A measuring tower of 21 kg needs a base trim that closes it underneath, between its feet and its cladding. Datum: the middle of the tower's plan, z from the bench.

1. Steel base above: 312 x 461 mm, underside at z 16, with rims up to z 36.
2. Four rubber feet, tops at z 10, at x ±141, y ±196. Their M4 studs screw up into the steel, and their load must reach it without bending this part.
3. A coupling plate lies under z 10 at the left edge. M4 screws at x -141, y ±130 pull the steel down to it, and 5 mm dowels at x -141, y ±105 rise from it into the steel.
4. Cladding: 1.5 mm sheet, 326 x 480 mm outside, corners R12, lower edge at z 40. Its foot must be kept from moving inward.
5. Dry room, occasional splashes. 150 a year.

This part hides the steel and locates the cladding, but shouldn't carry the tower in bending. It is a shallow ABS pan, injection-moulded, 30 mm high, with a 3 mm floor and 1° of draft on the walls.

At each foot and each coupling screw, a pad 10.5 mm across rises 3 mm from the floor to the steel at z 16. Foot, pad and steel are clamped as one stack, so the 52 N on each foot is plain compression. The dowels pass through 6.6 mm holes and don't touch the plastic. The steel alone sets the tower's place.

The rim matches the cladding's outline. A lip 2.5 mm high and 1.2 mm thick stands inside the sheet with 0.8 mm of play on each side, which takes up the shrinkage of a moulding nearly half a metre long. The lower edge is rounded to 7 mm.

The model, in CadQuery:

```python
"""Tower plinth."""

import cadquery as cq

WALL = 3
DRAFT = 1
CLEAR = {3: 3.4, 4: 4.5, 5: 5.5, 6: 6.6}  # clearance holes by thread
DEPTH = 480
FOOT_H = 10
PLINTH_TOP = 40
PLINTH_EDGE = 7
PLINTH_WALL, LIP_H, LIP_PLAY, REBATE_IN = 3.5, 2.5, 0.8, 1.5  # the lip stands inside the cladding's sheet, 1.5 thick, with that play on each side for the plinth's shrinkage
FRAME_Z = 16  # underside of the steel frames
FOOT_Y = 216
JOIN_Y, JOIN_DOWEL_Y = 130, 105  # screws and dowels of the joining plates
TOWER_W = 326
TOWER_R = 12
TOWER_FOOT_X = 141


def corners(x, y, at=(0, 0)):
    return [(at[0] + i * x, at[1] + j * y) for i in (-1, 1) for j in (-1, 1)]


def level(z):
    return cq.Workplane("XY", origin=(0, 0, z))


def drafted(plan, z0, z1, edge):
    """A solid that has the plan at z0 and narrows down to z1, where its edge is rounded."""
    down = cq.Plane(origin=(0, 0, z0), xDir=(1, 0, 0), normal=(0, 0, -1))
    return (
        cq.Workplane(down)
        .placeSketch(plan)
        .extrude(z0 - z1, taper=DRAFT)
        .faces("<Z")
        .edges()
        .fillet(edge)
    )


def footprint(w, length, r, inset=0):
    return cq.Sketch().rect(w - 2 * inset, length - 2 * inset).vertices().fillet(r - inset)


TOWER_FEET = corners(TOWER_FOOT_X, FOOT_Y - 20)
TOWER_JOINS, TOWER_DOWELS = ([(-TOWER_FOOT_X, -y), (-TOWER_FOOT_X, y)] for y in (JOIN_Y, JOIN_DOWEL_Y))


def plinth_skin(w, r):
    return drafted(footprint(w, DEPTH, r), PLINTH_TOP, FOOT_H, PLINTH_EDGE)


def plinth_pan(w, r, pads, dowels):
    """A plinth's pan, with its lip and the pads on which the steel frame lies."""
    inside = footprint(w, DEPTH, r, PLINTH_WALL)
    lip = (
        level(PLINTH_TOP)
        .placeSketch(footprint(w, DEPTH, r, REBATE_IN + LIP_PLAY))
        .extrude(LIP_H)
        .cut(level(PLINTH_TOP).placeSketch(inside).extrude(LIP_H))
    )
    bosses = level(FOOT_H + WALL).pushPoints(pads).circle(10.5 / 2).extrude(FRAME_Z - FOOT_H - WALL, taper=DRAFT)
    return (
        plinth_skin(w, r)
        .cut(drafted(inside, PLINTH_TOP, FOOT_H + WALL, PLINTH_EDGE - WALL))
        .union(lip)
        .union(bosses)
        .cut(level(FOOT_H).pushPoints(pads).circle(CLEAR[4] / 2).extrude(FRAME_Z))
        .cut(level(FOOT_H).pushPoints(dowels).circle(CLEAR[6] / 2).extrude(WALL))
    )


result = plinth_pan(TOWER_W, TOWER_R, TOWER_FEET + TOWER_JOINS, TOWER_DOWELS)
```
